- Separates two equipment bays in a media cabinet and props the middle of its top.
- Datum: on the shelf, at the front face of the framed back, centred between the bays.
- The top's underside is 334 mm up. The shelf's front edge is 434 mm ahead.
- Each bay needs 550 mm clear width; the posts are 1,294 mm apart. Leads must pass from bay to bay.
- Shelf: 8 mm dowel holes 12 mm deep, a round one 40 mm ahead of the datum and a slot 160 mm ahead. The top has slots at both places. Dowels are 36 mm long.
- The back's screws arrive on the centreline at 22.5 and 322.5 mm up and go 19 mm in.
- About 310 N comes down from a 50 kg television.
- Visible; humidity follows the seasons. One per cabinet, 600 a year.

The prop's load is trivial: 310 N over 22 x 220 mm is 0.06 MPa. What matters is how it looks and how it moves. It is an edge-glued maple panel, routed on the table, with its grain upright so that its height stays constant under the top.

A depth of 220 mm leaves 214 mm open ahead of it for leads. At 22 mm thick it has 7 mm of wood on either side of an 8 mm dowel, and the bays keep 636 mm each.

Across the grain, 220 mm of maple moves about 3 mm a year. The rear dowel and the back's screws hold the rear edge, and the front dowel slides in the shelf's slot.

Dowel holes are 24.5 mm deep at both ends. The two screw holes in the rear edge stop 19.5 mm in, well short of the rear dowels. The long edges are rounded to 1.5 mm.

The part in CadQuery (millimetres):

```python
"""Divider."""

import cadquery as cq

HEIGHT = 760
FRAME_T = 22
EASE = 1.5  # radius on the long edges
SLACK = 0.5  # past the dowels' ends and above the framed back
TOP_T = 22
SHELF_Z = 404
UNDER_TOP = HEIGHT - TOP_T
PILOT = 2.8
PILOT_DEPTH = 19.5
DOWEL_D, DOWEL_L, DOWEL_IN = 8, 36, 12
BACK_LOW_H = 45
BACK_HIGH_H = 26
DIVIDER_D, DIVIDER_DOWELS = 220, (40, 160)
BAY_H = UNDER_TOP - SHELF_Z
BACK_H = BAY_H - SLACK
LOW_SCREW_Z, HIGH_SCREW_Z = BACK_LOW_H / 2, BACK_HIGH_H / 2 + 2  # through the back's rails into the divider
DIVIDER_SCREWS_Z = (LOW_SCREW_Z, BACK_H - BACK_HIGH_H + HIGH_SCREW_Z)
DOWN = cq.Workplane("YX")
UP = cq.Workplane("XY", origin=(0, 0, BAY_H))
REAR = cq.Workplane("ZX")

result = (
    cq.Workplane("XY", origin=(0, -DIVIDER_D, 0))
    .box(FRAME_T, DIVIDER_D, BAY_H, centered=(True, False, False))
    .edges("|Z")
    .fillet(EASE)
    .copyWorkplane(DOWN)
    .pushPoints([(-y, 0) for y in DIVIDER_DOWELS])
    .hole(DOWEL_D, DOWEL_L - DOWEL_IN + SLACK)
    .copyWorkplane(UP)
    .pushPoints([(0, -y) for y in DIVIDER_DOWELS])
    .hole(DOWEL_D, DOWEL_L - DOWEL_IN + SLACK)
    .copyWorkplane(REAR)
    .pushPoints([(z, 0) for z in DIVIDER_SCREWS_Z])
    .hole(PILOT, PILOT_DEPTH)
)
```
